Lid for the motor cup in a robot's elbow. Zero is the cup's rim, positive outward; angles are about the axis.

The cup is Ø92 outside and Ø80.1 inside, with M3 threads on Ø86 at 80°, 205° and 330°. The shaft's rear bearing, Ø42 × 7, reaches from −2 to +5. A 0.5 mm shim lies on its outer ring, and the rotor needs 0.03 mm of end play. The gear pushes the shaft with about 200 N either way.

The lid also carries a circuit board on three M3 standoffs (Ø74; 60°, 180°, 300°) and a brake solenoid. Its two M3 screws lie 29 mm out along 130° and 10.5 mm to either side. Motor leads leave 34 mm out at 314°, in a bush for a Ø8 hole.

Clips on the shaft turn from +8.4 mm outward. The cup enters its housing through a Ø94 bore with the lid on; solenoid and board are put on afterwards, from the other side. 20 a year.

Bearing seat and pilot must run true to each other, so both are turned in one chucking from 6061-T6 bar. The pilot is Ø80.06 and enters the cup by 2 mm, with 0.04 mm of play.

The bearing's pocket is Ø42 with its floor at +5.53: the bearing's face, the shim and the end play. A lip 1.47 mm thick stays above it and takes the thrust. 200 N round the shim's ring bends it with about 1.4 N mm per mm, or 4 MPa.

The lid stands 7 mm above the rim. That leaves 1.4 mm to the turning clips and a good length of thread for standoffs and solenoid. The Ø38.5 opening clears the shaft and its inner ring. At Ø92 the lid matches the cup and passes the Ø94 bore.

The three fixing holes follow the cup's uneven angles, so the lid fits one way only and the lead hole always lies over the leads.

The part in CadQuery (millimetres):

```python
"""Medium motor lid. The cup's rim lies at z = 77, and z runs outward."""

import math
import cadquery as cq

LEAD_IN = 0.5
SLIP = 0.04
BOND = 0.1
GEAR_FRONT = 2
PILOT = 2
BEARING_WIDTH = 7
LID, LID_SCREWS = 7, (80, 205, 330)  # uneven, so that the lid fits one way only
SHIM, END_PLAY = 0.5, 0.03  # the shim is chosen to leave the rotor this play
STANDOFF_ANGLES = (60, 180, 300)
SOLENOID_ANGLE = 130
SOLENOID_SCREWS = (4, 10.5)
SOLENOID_CLEAR = 2

bearing, outer_ring, star = 42, 38.5, 46
board_circle, lead_angle, lead_hole = 74, 314, 8

spline_width, bearing_width, hat_flange, motor_flange = 10, 21, 3, 5
stator, stack, end_turns, sleeve, lead_radius = 80, 18, 6.5, 92, 34
CLEARANCE = {3: 3.4}

seat = GEAR_FRONT + spline_width + bearing_width + hat_flange + motor_flange
stack_start = seat + 1.5 + end_turns
stack_end = stack_start + stack
sleeve_end = stack_end + end_turns + 1.5 + PILOT
lid_end = sleeve_end + LID


def circle_of(diameter, angles):
    """Places on a bolt circle."""
    return [(diameter / 2 * math.cos(math.radians(angle)), diameter / 2 * math.sin(math.radians(angle))) for angle in angles]


front = sleeve_end - PILOT
shim_z = front + BEARING_WIDTH
floor = shim_z + SHIM + END_PLAY
pilot = stator + BOND - SLIP

lid = (
    cq.Workplane("XZ")
    .polyline([
        (bearing / 2, front + LEAD_IN),
        (bearing / 2 + LEAD_IN, front),
        (pilot / 2 - LEAD_IN, front),
        (pilot / 2, front + LEAD_IN),
        (pilot / 2, sleeve_end),
        (sleeve / 2, sleeve_end),
        (sleeve / 2, lid_end - LEAD_IN),
        (sleeve / 2 - LEAD_IN, lid_end),
        (outer_ring / 2, lid_end),
        (outer_ring / 2, floor),
        (bearing / 2, floor),
    ])
    .close()
    .revolve(360, (0, 0), (0, 1))
)

top = cq.Workplane("XY", origin=(0, 0, lid_end))
# x runs outward from the solenoid's nose
solenoid = top.transformed(rotate=(0, 0, SOLENOID_ANGLE))
solenoid_x = star / 2 + SOLENOID_CLEAR + SOLENOID_SCREWS[0]

result = (
    lid
    .copyWorkplane(top)
    .pushPoints(circle_of((stator + sleeve) / 2, LID_SCREWS))
    .hole(CLEARANCE[3])
    .copyWorkplane(top)
    .pushPoints(circle_of(board_circle, STANDOFF_ANGLES))
    .hole(3)
    .copyWorkplane(solenoid)
    .pushPoints([(solenoid_x, side * SOLENOID_SCREWS[1]) for side in (-1, 1)])
    .hole(3)
    .copyWorkplane(top)
    .pushPoints(circle_of(2 * lead_radius, [lead_angle]))
    .hole(lead_hole)
)
```
